- Carries a sliding arc that turns a patient's hand 60° each way about the forearm, with a stop just beyond.
- Datum: the forearm's axis. A flat rail with a 4.5 mm slot lies 61 mm out; two M4 wing screws, 22 mm apart, clamp this part to it.
- Arc: outer radius 49.3 mm. Over 74° it has a T tongue, head 12.3 mm wide from radius 52.15 to 54.15 mm, neck 7.3 mm. A plain rib of the neck's width spans 133°. It must go in from the open side.
- Two 1 mm ropes pull the arc at 53.6 mm radius, 1.7 mm either side of the tongue's middle. Each must turn towards the elbow inside a 2 mm liner, bends no tighter than 15 mm, into a sheath with a 4.2 mm end.
- A membrane sensor, 7 × 0.5 mm and about 115 mm long, lies in the bore.
- Rope pull: 56 N daily, 155 N peak.
- The hand, 77 mm broad and 61 mm thick in its brace, must enter from the side. 20 a year.

The ropes decide the process. Each needs a closed channel through two 15 mm bends, which can't be drilled, so the ring is printed in nylon powder. Only the two sheath sockets are drilled to size, at 4.1 mm for a push fit.

The ring has a 50 mm inside radius, is 28 mm wide and spans 278°. The 82° gap lets the 74° tongue pass. It is 65.6 mm across at the bore, so it admits the hand edge first, not flat: the ring goes on the hand while it is off the rail, is turned a quarter round it, and is then clamped to the rail. The track leaves 0.35 mm on each face of the tongue, which printed surfaces need to slide. The T slot's closed end stops the arc at 62° one way, and a screw across the track does so the other way.

Each liner runs in a 2.2 mm channel with 1.2 mm of wall round it, but 0.9 mm towards the track at its mouth. The sheath pushes on about 9.4 mm² of socket floor: 155 N makes 16 MPa.

The ropes' peak pull sets the ring's outer radius. With the arc turned fully towards the stop screw, the ring's arm beside the pad bears the rope's whole torque: 155 N × 53.6 mm = 8.3 N m. With a radius of 56.5 mm the slotted section there would have a modulus of 126 mm³, which makes 66 MPa; printed PA12 breaks at about 48 MPa. So the outer radius is 59 mm, which gives 243 mm³ and 34 MPa, and leaves 2 mm between ring and rail.

A 19 mm wide pad meets the rail, with two M4 inserts and a 4 mm key that keeps the ring square in the slot. The sensor lies in a shallow groove, with a way for its lead.

CAD program (FreeCAD, mm):

```python
"""Ring guide."""

import math
import FreeCAD as App
import Part
from FreeCAD import Vector

TWIST_RANGE = 60
SLOT = 4.5  # for M4
STOP_PILOT = 2.3
INSERT_HOLE_DEPTH = 7
RING_SEAT = 61
RING_R = 59  # at 56.5 the ropes' peak pull would break the slotted ring beside its pad
RING_BORE_R = 50
RING_W = 28
RING_SPAN = (-153, 125)
RING_SCREW_Z, RING_PAD_W, RING_PAD_END = (0, -22), 19, 6
TRACK_MIDDLE = -19
TRACK_Z = -11
TRACK_MOUTH = 8
TRACK_W = 13
TRACK_R = (51.8, 54.5)
ARC_R = 49.3
TONGUE_SPAN, RIB_SPAN = 37, 66.5  # the T tongue passes the ring's gap; the plain rib that runs on from it carries the ropes and keeps the arc from cocking
TWIST_STOP = TWIST_RANGE + 2  # at the T slot's end one way, at the stop screw the other
STOP_SCREW_ANGLE = TRACK_MIDDLE - TWIST_STOP - RIB_SPAN - 1.6
STOP_SCREW_R = 53.2
ROPE_R = 53.6
ROPE_LEAVES = 6
ROPES = [(sense, TRACK_Z + 1.7 * sense) for sense in (-1, 1)]  # its sense and its plane, beside the track's middle
ROPE_FREE, ROPE_WINDOW, CHANNEL_D, CHANNEL_WALL, LUG_BEND = 17.7, 1.6, 2.2, 1.2, 15
ROPE_TURN = (-0.5, 0.72, 0.48)  # the heading between the bends: outward, onward, toward the elbow
LUG_D, LUG_Z = 8, (-4, 16)  # a boss for each sheath; the lower one stands beside the rail
FERRULE_SOCKET = 4.1
FERRULE_LENGTH = 12
FERRULE_Z = 8
POT_Z, POT_W, POT_T, POT_SPAN, POT_LANE, POT_LEAD_Z = -23.5, 7, 0.5, 66, -6, -19
WIPER_ANGLE = 26
LEAD_WAY = 1.6


def polar(radius, angle):
    return Vector(radius * math.cos(math.radians(angle)), radius * math.sin(math.radians(angle)), 0)


def sector(r0, r1, start, end):
    up = Vector(0, 0, 1)
    wire = Part.Wire([
        Part.makeCircle(r0, Vector(), up, 0, end - start),
        Part.makeLine(polar(r0, end - start), polar(r1, end - start)),
        Part.makeCircle(r1, Vector(), up, 0, end - start),
        Part.makeLine(polar(r1, 0), polar(r0, 0)),
    ])
    return Part.Face(wire).rotated(Vector(), up, start)


def layer(sketch, z0, z1):
    """A sketch's solid between two heights."""
    return sketch.translated(Vector(0, 0, z0)).extrude(Vector(0, 0, z1 - z0))


def rope_way(sense, z):
    """Points and headings of a rope: it leaves the arc on a tangent, enters its liner, and turns toward the elbow in two bends."""
    leaves = TRACK_MIDDLE - sense * ROPE_LEAVES
    out, onward, up = polar(1, leaves), polar(sense, leaves + 90), Vector(0, 0, 1)
    points = [(out * ROPE_R + onward * run + up * z, onward) for run in (0, ROPE_FREE)]
    for heading in ((out * ROPE_TURN[0] + onward * ROPE_TURN[1] + up * ROPE_TURN[2]).normalize(), up):
        point, before = points[-1]
        points.append((point + (before + heading) * (LUG_BEND * math.tan(before.getAngle(heading) / 2)), heading))
    return points


def lug_socket(sense, z):
    """The floor of a rotation sheath's socket."""
    axis = rope_way(sense, z)[-1][0]
    return Vector(axis.x, axis.y, FERRULE_Z)


def lug_channel(sense, z, d, run_in):
    """A round section along a rope's bends, from a little before them up to the socket."""
    _, *stations = rope_way(sense, z)
    mouth, onward = stations[0]
    edges = []
    if run_in:
        edges.append(Part.makeLine(mouth - onward * run_in, mouth))
    for (start, before), (end, heading) in zip(stations, stations[1:]):
        half = before.getAngle(heading) / 2
        corner = start + before * (LUG_BEND * math.tan(half))
        middle = corner + (heading - before).normalize() * (LUG_BEND * (1 / math.cos(half) - 1))
        edges.append(Part.Arc(start, middle, end).toShape())
    edges.append(Part.makeLine(stations[-1][0], lug_socket(sense, z)))
    section = Part.Wire([Part.makeCircle(d / 2, mouth - onward * run_in, onward)])
    return Part.Wire(edges).makePipeShell([section], True, False)


def track(head, neck, play):
    """The section that the hand arc runs in, less its play: a T over the first span, a plain groove over the second."""
    tee = layer(sector(TRACK_R[0] + play, TRACK_R[1] - play, *head), TRACK_Z - TRACK_W / 2 + play, TRACK_Z + TRACK_W / 2 - play)
    groove = layer(sector(ARC_R - 1, TRACK_R[1] - play, *neck), TRACK_Z - TRACK_MOUTH / 2 + play, TRACK_Z + TRACK_MOUTH / 2 - play)
    return tee.fuse(groove).removeSplitter()


POT_ENDS = [TRACK_MIDDLE + WIPER_ANGLE + side * POT_SPAN for side in (-1, 1)]
POT_LANE_ANGLE = math.degrees(math.asin(POT_LANE / RING_BORE_R))

ring = layer(sector(RING_BORE_R, RING_R, *RING_SPAN), -RING_W, 0)
ring = ring.makeChamfer(0.6, [e for e in ring.Edges if isinstance(e.Curve, Part.Circle) and e.Curve.Radius > RING_R - 1])

# the pad that bears on the rail, with a key for its slot
pad = Part.makeBox(RING_SEAT - RING_BORE_R - 1, RING_PAD_W, RING_W + RING_PAD_END, Vector(RING_BORE_R + 1, -RING_PAD_W / 2, -RING_W))
ring = ring.fuse(pad).removeSplitter()
key_r = (SLOT - 0.5) / 2
key_top = sum(RING_SCREW_Z) / 2 + 12 / 2 - key_r
key_bottom = sum(RING_SCREW_Z) / 2 - 12 / 2 + key_r
key = Part.Wire([
    Part.Arc(Vector(RING_SEAT, -key_r, key_top), Vector(RING_SEAT, 0, key_top + key_r), Vector(RING_SEAT, key_r, key_top)).toShape(),
    Part.makeLine(Vector(RING_SEAT, key_r, key_top), Vector(RING_SEAT, key_r, key_bottom)),
    Part.Arc(Vector(RING_SEAT, key_r, key_bottom), Vector(RING_SEAT, 0, key_bottom - key_r), Vector(RING_SEAT, -key_r, key_bottom)).toShape(),
    Part.makeLine(Vector(RING_SEAT, -key_r, key_bottom), Vector(RING_SEAT, -key_r, key_top)),
])
ring = ring.fuse(Part.Face(key).extrude(Vector(2, 0, 0))).removeSplitter()

for sense, z in ROPES:  # a bead round each liner, and a boss for its sheath
    socket = lug_socket(sense, z)
    ring = ring.fuse(lug_channel(sense, z, CHANNEL_D + 2 * CHANNEL_WALL, ROPE_FREE)).removeSplitter()
    ring = ring.fuse(Part.makeCylinder(LUG_D / 2, LUG_Z[1] - LUG_Z[0], Vector(socket.x, socket.y, LUG_Z[0]))).removeSplitter()
    ring = ring.cut(lug_channel(sense, z, CHANNEL_D, 0))
    ring = ring.cut(Part.makeCylinder(FERRULE_SOCKET / 2, FERRULE_LENGTH, socket))
    window = Part.makeBox(2 * ROPE_WINDOW, ROPE_FREE, ROPE_WINDOW,
                          Vector(ROPE_R - 1.5 * ROPE_WINDOW, (sense - 1) * ROPE_FREE / 2, z - ROPE_WINDOW / 2))
    ring = ring.cut(window.rotated(Vector(), Vector(0, 0, 1), TRACK_MIDDLE - sense * ROPE_LEAVES))

ring = ring.cut(track((RING_SPAN[0] - 1, TRACK_MIDDLE + TWIST_STOP + TONGUE_SPAN), (RING_SPAN[0] - 1, RING_SPAN[1] + 1), 0))
ring = ring.cut(layer(sector(RING_BORE_R - 1, RING_BORE_R + POT_T, POT_ENDS[0] - 0.5, POT_ENDS[1] + 0.5),
                      POT_Z - POT_W / 2 - 0.2, POT_Z + POT_W / 2 + 0.2))
ring = ring.cut(layer(sector(RING_BORE_R - 1, RING_BORE_R + 1.3, POT_ENDS[0] - 2, POT_LANE_ANGLE), POT_LEAD_Z - 1, POT_LEAD_Z + LEAD_WAY / 2))

# the potentiometer's lead goes through the wall and along the pad
for length, height in ((LEAD_WAY, 45), (12, 2.6)):
    ring = ring.cut(Part.makeBox(length, 2.6, height, Vector(RING_SEAT - length, POT_LANE - 2.6 / 2, POT_LEAD_Z - 1.9)))
for z in RING_SCREW_Z:
    ring = ring.cut(Part.makeCylinder(2.5, INSERT_HOLE_DEPTH, Vector(RING_SEAT, 0, z), Vector(-1, 0, 0)))
ring = ring.cut(Part.makeCylinder(STOP_PILOT / 2, RING_W, polar(STOP_SCREW_R, STOP_SCREW_ANGLE), Vector(0, 0, -1)))

result = ring.removeSplitter()
Part.show(result)
```
